- Role: one of a small robot's two tyres, pushed straight onto the shaft of a gear motor. It must come off by hand when worn.
- Shaft: 2 mm, with a flat that leaves 1.5 mm. It stands 5 mm out of a 2.6 mm collar; measure from the collar's face. The shaft leans 32° from upright with its free end down, so this part meets the floor at its lower rim.
- Speed: 940 rpm unloaded, either way. The surface that touches the floor should move at 0.15 to 0.2 m/s.
- Torque: 1 N mm rated, 5 N mm stalled.
- Load: 0.12 N on the floor. The contact also scrubs sideways.
- Desks and hard floors must not be marked.
- 600 a year; only a simple mould can be paid for.

Grip comes first, since a load of 0.12 N gives little of it. Silicone grips smooth floors and stretches over the shaft without glue. It is pressed in a two-plate mould that parts at the mouth, so the core pulls straight out of the blind bore.

The outside is 4.5 mm, with a 1 mm radius round the lower rim. Leaning at 32° the sleeve runs on that radius, 1.78 mm from the axis: 98 rad/s × 1.78 mm = 0.175 m/s. A sharp rim would put the load and the scrubbing on an edge.

The bore is D-shaped, so the shaft's flat drives it. It is 1.6 mm across for the 2 mm shaft and holds by its stretch. A 0.3 mm chamfer at the mouth starts the shaft. The bore is 5 mm deep, so the sleeve seats on collar and shaft end together. Its closed end leaves 1.4 mm of rubber beneath the shaft.

CAD program (FreeCAD, mm):

```python
"""Drive sleeve. The mouth is at z = 0, on the collar's face; +z runs down the shaft, so the rounded lower rim is on top here."""

import math

import FreeCAD as App
import Part
from FreeCAD import Vector

SHAFT_D = 2
SHAFT_FLAT = 1.5
SHAFT_OUT = 5.6  # from the motor's face; the collar's face stands SLEEVE_GAP out from there
SLEEVE_D, SLEEVE_L, SLEEVE_R, SLEEVE_GAP = 4.5, 6.4, 1, 0.6
SLEEVE_GRIP, SLEEVE_LEAD = 0.4, 0.3  # the bore is this much under the shaft
SLEEVE_DEPTH = SHAFT_OUT - SLEEVE_GAP

sleeve = Part.makeCylinder(SLEEVE_D / 2, SLEEVE_L)
rim = [e for e in sleeve.Edges if e.BoundBox.ZMin > SLEEVE_L - 0.01]
sleeve = sleeve.makeFillet(SLEEVE_R, rim)

# for the 2 mm D shaft, whose flat drives it
r = (SHAFT_D - SLEEVE_GRIP) / 2
x = SHAFT_FLAT - SHAFT_D / 2 - SLEEVE_GRIP / 2
y = math.sqrt(r**2 - x**2)
arc = Part.Arc(Vector(x, y, 0), Vector(-r, 0, 0), Vector(x, -y, 0)).toShape()
flat = Part.LineSegment(Vector(x, -y, 0), Vector(x, y, 0)).toShape()
bore = Part.Face(Part.Wire([arc, flat])).extrude(Vector(0, 0, SLEEVE_DEPTH))
sleeve = sleeve.cut(bore)

mouth = [e for e in sleeve.Edges if e.BoundBox.ZMax < 0.01 and e.BoundBox.XLength < SHAFT_D]
sleeve = sleeve.makeChamfer(SLEEVE_LEAD, mouth)

result = sleeve
Part.show(result)
```
